This axle joins the forearm of an arm prosthesis to its elbow and also tightens the elbow's friction brake. Positions are along its axis from the joint's middle. It passes 8 mm bores in both forearm ears, a 5 mm thick lock plate at 0, and two plastic bushes of 8 mm bore from 12 to 22 on either side. A captive M8 x 1 nut lies from 25 to 29, with free room behind it to 30.4. At the other end a washer lies from -27 to -28.6 in a cup of 16.6 mm bore, and three disc springs, 16 x 8.2 mm, sit on it. They must be pressed to 0.75 mm each, which gives 380 N. The locked elbow loads the axle with 2.7 kN, at worst from the lock plate to the bushes. It is fitted and adjusted from the spring side and may reach -34.5. Sweat and drips get in. One arm takes one; 300 a year.

Bending decides the material. If all 2.7 kN enter at the lock plate and leave at the bushes, the moment is 1,350 N x 17 mm = 23 N m. On a 7.96 mm shank that is about 460 MPa. Hardened stainless 420 bears this, resists sweat, and can be ground to run in the bushes.

The head's underside lies at -30.85: 1.6 mm of washer and 3 x 0.75 of springs beyond the ear's seat at -27. A 12 mm head covers the springs' 8.2 mm bore and leaves 2.3 mm all round in the cup. It is 2.5 mm thick, with a slot 1.5 wide and 1.2 deep, so the brake is set with a screwdriver.

The tip ends flush with the nut at 29. That fills all but the last half millimetre of its thread and leaves 1.4 mm to screw in further as the brake wears. The axle is turned, threaded M8 x 1 at the tip, hardened and ground.

The part in FreeCAD (millimetres):

```python
"""Elbow axle."""

import FreeCAD as App
import Part
from FreeCAD import Vector

RUN = 0.04
ELBOW_DISCS = (16, 8.2, 0.6, 0.75, 3)  # series B, 1.05 free: 380 N over 0.9
ELBOW_STACK = ELBOW_DISCS[3] * ELBOW_DISCS[4]
ELBOW_AXLE_D = 8
ELBOW_AXLE_Z = (-27, 23.25)
ELBOW_HEAD_D = 12
ELBOW_HEAD_T = 2.5
AXLE_WASHER = (8.4, 16, 1.6)
AXLE_HEAD_Z = ELBOW_AXLE_Z[0] - AXLE_WASHER[2] - ELBOW_STACK
NUT_T = 4
NUT_Z = 25
ELBOW_SLOT = (1.5, 1.2)


def half_section(*points):
    """Radius and height of a turned piece."""
    corners = [Vector(x, 0, z) for x, z in points]
    return Part.Face(Part.makePolygon(corners + corners[:1]))


under, r, head = AXLE_HEAD_Z, (ELBOW_AXLE_D - RUN) / 2, ELBOW_HEAD_D / 2
top, tip = under - ELBOW_HEAD_T, NUT_Z + NUT_T
axle = half_section(
    (0, top), (head - 0.6, top), (head, top + 0.6), (head, under),
    (r, under), (r, tip - 0.5), (r - 0.5, tip), (0, tip),
).revolve(Vector(0, 0, 0), Vector(0, 0, 1), 360)  # M8 x 1 in the nut

width, depth = ELBOW_SLOT
slot = Part.makeBox(ELBOW_HEAD_D + 2, width, depth + 1, Vector(-head - 1, -width / 2, top - 1))

result = axle.cut(slot)
Part.show(result)
```
